We need 20 spacers a year for the body of a small indoor robot, to hold two 5 mm ABS plates 40 mm apart, face to face. Both plates have a 3.4 mm hole at each spacer, sized for M3. The top plate comes off upward for service, over all the spacers at once, while the lower plate and its spacers must stay together. The worst load is someone lifting the loaded robot by one corner of the top plate, which puts 40 N of pull on a single spacer.

A plain tube with one long screw would fall loose each time the top plate comes off. I make the pillar hold to the lower plate by itself, with a tapped M3 hole below and an M3 stud above, turned in one piece from 6061 bar.

The body is 8 mm across and 40 mm long, which leaves a 2.3 mm land round each 3.4 mm hole for the soft ABS to sit on. The stud stands 7.5 mm high: 5 mm of plate, 2.4 mm of nut and 0.1 mm over. At its root a 2.3 mm neck, 1.1 mm long, gives the thread somewhere to end, so the plate seats on the shoulder. That neck is the weakest section: 40 N / 4.15 mm² is about 10 MPa.

The lower hole is drilled 12 mm deep and threaded for 9 mm. A 12 mm screw through the plate uses 7 mm of that.

The part in build123d (millimetres):

```python
"""Pillar."""

from build123d import *

PLATE_GAP = 40
LEAD_IN = 0.3  # chamfer on the tapped hole's mouth
PILLAR_D, PILLAR_STUD = 8, 7.5
PILLAR_TAP, PILLAR_DRILL = 9, 12
RELIEF_D, RELIEF_W = 2.3, 1.1
LOW = (Align.CENTER, Align.CENTER, Align.MIN)

with BuildPart() as pillar:
    Cylinder(PILLAR_D / 2, PLATE_GAP, align=LOW)
    with Locations((0, 0, PLATE_GAP)):
        Cylinder(RELIEF_D / 2, RELIEF_W, align=LOW)
    with Locations((0, 0, PLATE_GAP + RELIEF_W)):
        Cylinder(3 / 2, PILLAR_STUD - RELIEF_W, align=LOW)  # M3 stud
    chamfer(pillar.edges().group_by(Axis.Z)[-1], 0.35)
    Cylinder(3 / 2, PILLAR_TAP, align=LOW, mode=Mode.SUBTRACT)  # M3
    Cylinder(2.5 / 2, PILLAR_DRILL, align=LOW, mode=Mode.SUBTRACT)
    chamfer(pillar.edges().group_by(Axis.Z)[0].sort_by(SortBy.RADIUS)[0], LEAD_IN)

result = pillar.part
```
